- Keeps pool water out of a charging socket; screwed on and off with wet fingers.
- Datum: the rim of the socket's neck, upward positive.
- Neck: 23.8 mm diameter, with a rounded right-hand thread ridge 0.6 mm high, pitch 3 mm, from −6.9 to −1.2 mm. A flange lies at −9.2 mm.
- Seal: a flat silicone disc, 25.4 mm diameter and 1.5 mm thick, which stays in this part and should be squeezed by a fifth.
- A soft tether's eye, 5.7 mm bore and 1.5 mm thick, must button on and turn freely enough to unscrew.
- Water at 3 m depth presses from outside with 0.3 bar.
- Sun and chlorine.
- 30,000 a year.

Water pressure helps here: 0.03 N/mm² on the neck's 23.8 mm adds 13 N to the seal. Outside the neck, water in the thread presses back on the disc. The thread only has to give the first squeeze.

PP is flexible enough for the thread to be stripped off a plain core. The ridge is 0.6 mm high, so the wall stretches by about 5% as it leaves. It makes 1.5 turns at 3 mm pitch and overlaps the neck's ridge by 0.45 mm a side. The program draws the ridge's corners sharp; round them by 0.2 mm in the mould, so that they slip off the core.

PP bears the pool's chlorine, but plain PP turns brittle in the sun. The cap is therefore moulded in a UV-stabilised grade for outdoor use, which needs no change of shape.

The roof's underside stands 1.2 mm above the neck's rim when closed. The 1.5 mm disc is thus squeezed by 0.3 mm, a fifth. The 25.3 mm bore holds the disc by light interference.

Outside, the cap is 32 mm across with 28 grooves for wet fingers. A stud on top has a 6 mm neck and a 6.4 mm head for the tether's eye. It is hollow underneath, to avoid a thick spot.

The part in FreeCAD (millimetres):

```python
"""Cap, in its closed place. z points up, and z = 0 lies 248.6 mm below the rim of the socket's neck."""

import math
import FreeCAD as App
import Part
from FreeCAD import Vector

PANEL_TOP = 238
CAP_D = 32
CAP_TOP = 252
CAP_BORE = 25.3
CAP_PITCH = 3
RIDGE = 0.6
RIDGE_Z = 241.7


def tan(degrees):
    return math.tan(math.radians(degrees))


def turned(*corners):
    """A body of revolution about z from its (r, z) corners."""
    points = [Vector(r, 0, z) for r, z in corners]
    face = Part.Face(Part.makePolygon(points + points[:1]))
    return face.revolve(Vector(0, 0, 0), Vector(0, 0, 1), 360)


def peg(d, root, tip, draft=1.0):
    """A round boss or cored hole from z = root to z = tip, d across at its tip."""
    return turned((0, root), (d / 2 + abs(tip - root) * tan(draft), root), (d / 2, tip), (0, tip))


def ridge(root, high, z, turns):
    """The ridge of the cap's thread, right-handed, from the radius root outward by high."""
    way = math.copysign(0.2, high)
    points = [Vector(root - way, 0, z - 0.89), Vector(root + high, 0, z - 0.25), Vector(root + high, 0, z + 0.25), Vector(root - way, 0, z + 0.89)]
    section = Part.makePolygon(points + points[:1])
    helix = Part.makeHelix(CAP_PITCH, CAP_PITCH * turns, root)
    helix.translate(Vector(0, 0, z))
    return Part.Wire(helix.Edges).makePipeShell([section], True, True)


r, low = CAP_D / 2, PANEL_TOP + 1.6
# UV-stabilised PP
cap = turned((CAP_BORE / 2 + 0.1, low), (r + 0.6, low), (r + 0.55, low + 1.2), (r, low + 1.2), (r - 0.9, CAP_TOP - 1.2), (r - 2, CAP_TOP), (3, CAP_TOP), (3, CAP_TOP + 1.5), (3.2, CAP_TOP + 1.9), (3.18, CAP_TOP + 2.5), (2.3, CAP_TOP + 3.2), (0, CAP_TOP + 3.2), (0, CAP_TOP + 1),
             (1.1, CAP_TOP + 1), (1.3, CAP_TOP - 2.2), (CAP_BORE / 2 - 0.08, CAP_TOP - 2.2))
cap = cap.fuse(ridge(CAP_BORE / 2, -RIDGE, RIDGE_Z - 0.9, 1.5)).removeSplitter()  # it strips off the core
groove = peg(1.5, CAP_TOP, low + 1.2, 3.5).translated(Vector(r + 0.1, 0, 0))
grooves = [groove.rotated(Vector(0, 0, 0), Vector(0, 0, 1), i * 360 / 28) for i in range(28)]
cap = cap.cut(grooves).removeSplitter()

result = cap
Part.show(result)
```
